- Takes the energy when a robot's turning axis overruns: a steel slider drives it endwise against a flat steel wall, once, and it is then replaced.
- Seat in the slider's end: 35 mm across, 4 mm deep. The wall is 64 mm from the slider's end when the part first touches.
- It works in a pocket 51.3 wide and 46.5 high, with its axis 23 above the pocket's floor. The pocket's upright corners have a radius of 8, so the wall is flat over 35.3 of its width.
- Needed: about 5 kJ within 46 mm, at no more than about 110 kN, which the neighbours are built for.
- Greased, indoors, may sit unused for years.
- 600 a year, plus spares.

5 kJ over 46 mm means a steady 110 kN, so the part must yield evenly instead of springing back. A short steel tube that folds up does this and costs one saw cut at each end.

The seat sets the outside at 34.9 mm. The length is 76 mm: 4 in the seat and 72 to fold, which is 8 more than the brief's 64. The wall sets the force. A bore of 28.6 leaves 317 mm² of steel, and at a flow stress of about 350 MPa that makes 111 kN.

The tube is annealed S235. Cold-drawn tube would start at a higher force and could split instead of folding. With only 64 mm to fold, 18 mm would be left for the folded metal after 46 mm, and that is too little. This wall folds about every 9 mm, so 64 mm of it makes seven layers of 3.2 mm, a solid stack of some 22 mm. Such a tube goes solid after about 42 mm and 4.7 kJ, and the force then climbs past 110 kN. Of 72 mm, eight layers take 25 of the 26 mm left, so the tube yields over the full 46 mm, which at 111 kN makes 5.1 kJ.

The room for this comes out of the slider. Its designer is asked to take 8 mm off each end, from 88.9 to 72.9 mm long, with the seats as deep as before. The wall then stands 72 mm from the slider's end at the first touch, and the pocket stays as long as it is. The pocket's end walls cannot give up those 8 mm: they are 23 mm thick, and each holds a 16 mm dowel that takes the blow. The shorter slider still can't jam. It is pushed some 58 mm above the tube's axis, and at a friction of 0.15 it would have to be under 2 × 0.15 × 58 = 17 mm long to do so. But that friction adds to the push: to crush the tube at 111 kN takes 111 / (1 − 17.4 / 72.9) = 146 kN instead of 138, and the slider's ends press on the pocket's floor and roof with 146 × 58 / 72.9 = 116 kN instead of 90. The slider's designer is asked to check the pin that takes the push, and the block's designer the roof and the screws that hold the block down.

The folds have at least 5.5 mm of room round them, except in the last 2 mm before the wall, where the pocket's corners close in. Once folding starts the force can fall below 111 kN, and it depends on the steel batch, so a sample of each batch should be crushed in a press, over the full 46 mm, as the folds have less than 1 mm to spare.

CAD program (OpenSCAD, mm):

```openscad
// Crush tube.

$fn = 96;

CRUSH_TUBE = [34.925, 28.575, 76];  // outside, bore, length: 4 in the slider's seat and 72 to fold
eps = 0.01;

module tube(d, hole, length) {
    difference() {
        cylinder(d = d, h = length);
        translate([0, 0, -eps])
            cylinder(d = hole, h = length + 2 * eps);
    }
}

tube(CRUSH_TUBE[0], CRUSH_TUBE[1], CRUSH_TUBE[2]);
```
